- Catch wheel of a robot joint's safety brake. When power fails, a pin rises beside the motor shaft and must stop this wheel.
- Shaft: Ø20, turning at up to 3,025 rpm and geared 121:1 to the joint.
- Friction washers, Ø38, clamp the wheel from both sides. It slips between them at 1.2 to 2 N m.
- Pin: Ø8, its axis parallel to the shaft and 27.5 mm from it. Its top rises from 0.5 mm below the wheel's underside to 1.8 mm above that underside. While the pin is down, a Ø2 stem in the middle of that top stands beside the wheel, which must turn clear of it.
- The pin needs about 4 ms to pass through the wheel.
- The joint may move by no more than 1° before it is caught.
- Light grease. 4,500 a year.

Two limits fix the number of teeth. One pitch must be under 1° at the joint, or 121° at the shaft, so there are at least three. Each gap must also stay open for 4 ms at 3,025 rpm, which is 73°. Three teeth leave about 97°, or 5.3 ms. Four would leave only 67°.

The slip torque limits the push once the wheel is caught: 2 N m at 25 mm is 80 N on one tooth. The first blow is far harder, because the wheel's own 17 g stop at once, and at 3,025 rpm they carry 0.27 J. If tooth, pin and the pin's seat together yield 1 mm per 20 kN, which is an estimate, the blow peaks at about 3.3 kN. The tooth is 3.8 mm wide where the pin meets it, so that is about 570 MPa in shear, and steel of 48 HRC bears some 900 MPa. Catches at full speed must still show that tooth and pin stand it. The flanks are hollow, with a 5 mm radius, so they bear broadly on the 4 mm radius of the pin, and the teeth widen from 3.4 mm at the tip toward the root.

The teeth are 2.9 mm high on a Ø52 wheel, which leaves the pin about 0.4 mm clear of the root and its stem 0.5 mm clear of the tips. At 1.52 mm thick, the wheel lets the pin's top come out above it.

It is laser cut from strip bought at 48 HRC, so there is no hardening afterwards to warp the friction faces.

The part in CadQuery (millimetres):

```python
"""Large brake star."""

from math import asin, cos, degrees, radians, sin
import cadquery as cq

brake_d = 20  # rotor shaft under the brake
star_r = 26
BRAKE_ANGLE = 270
STAR_T = 1.52
STAR_TEETH, STAR_TOOTH, STAR_FLANK_R = 3, (3, 2.9), 5  # between the arcs of its two flanks, high; the flanks are hollow, to bear broadly on the pin


def polar(radius, angle):
    return radius * cos(radians(angle)), radius * sin(radians(angle))


wide, high = STAR_TOOTH
r = star_r - high + STAR_FLANK_R
half = 180 / STAR_TEETH - degrees(asin((STAR_FLANK_R + wide / 2) / r))
inner, outer = r - STAR_FLANK_R, r + STAR_FLANK_R

star = cq.Workplane("XY").circle(star_r).circle(brake_d / 2 + 0.1).extrude(STAR_T)
for a in range(BRAKE_ANGLE - 360, BRAKE_ANGLE, 360 // STAR_TEETH):
    gap = (
        cq.Workplane("XY")
        .moveTo(*polar(inner, a - half))
        .threePointArc(polar(inner, a), polar(inner, a + half))
        .tangentArcPoint(polar(outer, a + half), relative=False)
        .threePointArc(polar(outer, a), polar(outer, a - half))
        .tangentArcPoint(polar(inner, a - half), relative=False)
        .close()
        .extrude(STAR_T)
    )
    star = star.cut(gap)

result = star
```
